- Purpose: to join a 2 inch NPT steel conduit, coming from above, to the roof of an outdoor meter box.
- Datum: the conduit's vertical axis and the roof's upper face.
- The roof is bare aluminium, 1.5 mm thick, with a 62.7 mm opening on the axis. It is flat for 93 mm to each side, 50.5 mm behind and 58 mm in front. There is 86 mm of height above it.
- A foam gasket 3 mm thick lies on the roof and seals when squeezed by a third.
- Four M5 nuts are pressed into the roof from below, 30 mm to each side of the axis and 37 mm behind and in front of it. The gasket has an 11 mm hole round each. Their screws have sealing washers 10 mm across under the heads.
- Three insulated wires, each about 11 mm across, are pulled down through the conduit's 52.5 mm bore. They must not rub on the roof's cut edge.
- The conduit must be earthed to the box through this part.
- Rain can reach it.
- We need 20,000 a year.

A flange, a threaded barrel and a smooth wire throat in one piece suit a die casting. Only the bore, thread and screw holes are machined. The barrel has 1.5° of draft and the flange's edge 3°, to leave the die.

**Thread.** It is straight, 60 mm across with 11.5 threads an inch, so the tapered conduit wedges in it. About 18 mm is threaded, above a 4 mm relief where the tool runs out. The 69 mm barrel leaves about 4 mm of metal behind it.

**Throat.** It matches the conduit's 52.5 mm bore, and its ledge stops a conduit that runs too deep. It stands 5.1 mm inside the roof's cut edge, and its 3 mm round is what the wires slide over.

**Flange.** It measures 82 x 98 mm and takes four M5 screws. Round each screw a foot 2 mm high meets the roof. The feet carry the earth path and stop the 3 mm foam at 2 mm, so tightening can't crush it.

CAD program (FreeCAD, mm):

```python
"""Hub. The conduit's axis is z, and z = 0 is the flange's underside, 2 mm above the roof's upper face."""

from math import radians, tan

import FreeCAD as App
import Part
from FreeCAD import Vector

CLEAR = {4: 4.5, 5: 5.5}
CORNER = 1.5
HUB_FLANGE = (82, 98)
HUB_FLANGE_T = 5
HUB_CORNER = 8
HUB_D, HUB_H, HUB_DRAFT, HUB_MOUTH = 69, 26, 1.5, 61
HUB_THREAD = 60
THROAT, THROAT_H, THROAT_RADII = 52.5, 4, (3, 0.8)  # the conduit's stop, with the conduit's bore, rounded for the wires
RELIEF_D, RELIEF_W = 60.5, 4
HUB_SCREWS = [(x, y) for x in (-30, 30) for y in (-37, 37)]
STOP_D = 11
STOP_H = 2
PLAY = 0.2


def flange_outline(inset, z):
    """The flange's rounded rectangle, drawn in by inset, at height z."""
    x, y = (size / 2 - HUB_CORNER for size in HUB_FLANGE)
    centres = [(x, y), (-x, y), (-x, -y), (x, -y)]
    arcs = [
        Part.makeCircle(HUB_CORNER - inset, Vector(cx, cy, z), Vector(0, 0, 1), 90 * i, 90 * (i + 1))
        for i, (cx, cy) in enumerate(centres)
    ]
    edges = []
    for i, arc in enumerate(arcs):
        following = arcs[(i + 1) % 4]
        edges += [arc, Part.makeLine(arc.Vertexes[-1].Point, following.Vertexes[0].Point)]
    return Part.Wire(edges)


def circles(shape, radius, z):
    """The shape's circular edges of this radius at height z."""
    return [
        e for e in shape.Edges
        if isinstance(e.Curve, Part.Circle)
        and abs(e.Curve.Radius - radius) < 1e-4
        and abs(e.Curve.Center.z - z) < 1e-4
    ]


inset = HUB_FLANGE_T * tan(radians(2 * HUB_DRAFT))
flange = Part.makeLoft([flange_outline(0, 0), flange_outline(inset, HUB_FLANGE_T)], True, True)
barrel = Part.makeCone(HUB_D / 2, HUB_D / 2 - HUB_H * tan(radians(HUB_DRAFT)), HUB_H)
hub = flange.fuse(barrel).removeSplitter()
hub = hub.makeFillet(CORNER, [e for e in hub.Edges if abs(e.CenterOfMass.z - HUB_FLANGE_T) < PLAY])

mouth_h = (HUB_MOUTH - HUB_THREAD) / 2
for tool in (
    Part.makeCylinder(THROAT / 2, HUB_H),
    Part.makeCylinder(RELIEF_D / 2, RELIEF_W, Vector(0, 0, THROAT_H)),
    Part.makeCylinder(HUB_THREAD / 2, HUB_H - THROAT_H, Vector(0, 0, THROAT_H)),
    Part.makeCone(HUB_THREAD / 2, HUB_MOUTH / 2, mouth_h, Vector(0, 0, HUB_H - mouth_h)),
):
    hub = hub.cut(tool)
hub = hub.removeSplitter()
for z, radius in zip((0, THROAT_H), THROAT_RADII):
    hub = hub.makeFillet(radius, circles(hub, THROAT / 2, z))

stops = [
    Part.makeCone(STOP_D / 2 - STOP_H / 10, STOP_D / 2, STOP_H, Vector(x, y, -STOP_H))
    for x, y in HUB_SCREWS
]
hub = hub.fuse(stops).removeSplitter()
hub = hub.makeFillet(0.5, circles(hub, STOP_D / 2, 0))
for x, y in HUB_SCREWS:
    hub = hub.cut(Part.makeCylinder(CLEAR[5] / 2, STOP_H + HUB_H, Vector(x, y, -STOP_H)))

result = hub
Part.show(result)
```
